- Connects a valve's straight-moving stem to the levers that swing below it, inside ultra-high vacuum.
- The two pins are 22 mm apart and 5.96 mm in diameter, hardened and coated to run dry.
- Upper end: in a fork with a slot 5.4 mm wide, whose roof is 8 mm above the pin.
- Lower end: between two levers, also 5.4 mm apart.
- The link leans up to 10° from the stem's axis during a stroke.
- With the valve open, a fixed plate in the same plane comes within 9.1 mm of the lower pin's axis.
- At 7 bar with the gate jammed, the link is pushed with 3.6 kN when shutting and pulled with 3.2 kN when opening.
- 40,000 cycles between services, no grease, 200 °C bake.
- Build rate: 300 a year.

Two pins and a straight pull between them call for no more than a flat link with round ends. It is laser cut from 304 plate and its holes are reamed to 6 mm, which leaves 0.04 mm of play on the pins.

The plate is 5 mm thick, so it has 0.2 mm on each side in the fork and between the levers.

The ends have a 6.5 mm radius. That leaves 1.5 mm under the fork's roof and 2.6 mm to the fixed plate when the valve is open.

Strength is checked at the holes. Pulled with 3.2 kN, the 2 × 3.5 mm beside a hole carries 3,200/(7 × 5) = 91 MPa. Pushed with 3.6 kN, the pin bears on the hole with 3,600/(6 × 5) = 120 MPa. Annealed 304 yields at about 200 MPa, so both hold.

Both ends are the same, and the link can be fitted either way round.

The model, in CadQuery:

```python
"""Stem link."""

import cadquery as cq

STEM_LINK_L = 22
LINK_T = 5
LINK_R = 6.5
PIN_D = 6

length = STEM_LINK_L
radius = LINK_R
pin = PIN_D

result = (
    cq.Workplane("XY")
    .center(length / 2, 0)
    .slot2D(length + 2 * radius, 2 * radius)
    .extrude(LINK_T)
    .pushPoints([(-length / 2, 0), (length / 2, 0)])
    .circle(pin / 2)
    .cutThruAll()
)
```
